- Raises a measuring camera above an optical bench and keeps its aim.
- Datum: bench top under the camera's middle; y along the line of sight.
- Camera: body 29 mm square and 55 mm long, lens axis 28 mm above the bench. M3 threads, 6 mm deep, in its underside at (±10, −11) and (0, 11).
- Bench: M4 threads at (±20, −8), with 4 mm dowels standing 6 mm up at (±20, 13).
- A temperature sensor in an M3 ring lug must sit beside the camera, on either side, so that one piece serves both ends of the bench.
- Camera, lens and filter weigh 0.23 kg. The camera is turned slightly for aim before the screws are locked.
- Bench held at 40 °C; stray light is unwelcome.
- Room: 60 x 50 mm.
- 400 a year.

Height follows from the axis: 28 − 14.5 = 13.5 mm. A solid aluminium block of that height passes the bench's heat to the camera and keeps both at one temperature.

In plan it is 52 x 42 mm. The camera covers the middle 29 mm, and the wings take the M4 screws, whose 7 mm heads clear the body by 2 mm.

The camera's own screws come from below. Their counterbores leave 7 mm of metal, so an M3 x 12 screw enters the camera by 5 of its 6 mm.

Dowel holes are 4.1 mm. The 0.05 mm of play at 20 mm radius allows about ±0.14° of aim before locking.

A tapped M3 hole in each wing takes the sensor at either end of the bench. The block is milled from both sides and anodised black against stray light.

The part in OpenSCAD (millimetres):

```openscad
// Camera seat.

$fn = 96;

SIDES = [1, -1];
CLEAR_M3 = 3.4;
CLEAR_M4 = 4.5;
BENCH_TOP = -28;
CAMERA = 29;
SEAT = [52, 42];
SEAT_T = -BENCH_TOP - CAMERA / 2;
SEAT_R = 5;

function pairs(spots) = [for (p = spots, side = SIDES) [side * p[0], p[1]]];

CAMERA_SCREWS = concat(pairs([[10, -11]]), [[0, 11]]);
SEAT_SCREWS = pairs([[20, -8]]);
SEAT_DOWELS = pairs([[20, 13]]);
SEAT_SENSORS = pairs([[20, 2.5]]);

HEAD_D = 6.5;
HEAD_DEPTH = SEAT_T - 7;
eps = 0.01;

module holes(spots, d) {
    for (p = spots)
        translate([p[0], p[1], -eps])
            cylinder(d = d, h = SEAT_T + 2 * eps);
}

// Screw heads sink in from the underside
module counterbores(spots) {
    for (p = spots)
        translate([p[0], p[1], -eps])
            cylinder(d = HEAD_D, h = HEAD_DEPTH + eps);
}

difference() {
    linear_extrude(height = SEAT_T)
        offset(r = SEAT_R)
            square([SEAT[0] - 2 * SEAT_R, SEAT[1] - 2 * SEAT_R], center = true);

    holes(CAMERA_SCREWS, CLEAR_M3);
    counterbores(CAMERA_SCREWS);
    holes(SEAT_SCREWS, CLEAR_M4);
    holes(SEAT_DOWELS, 4.1);
    holes(SEAT_SENSORS, 3);
}
```
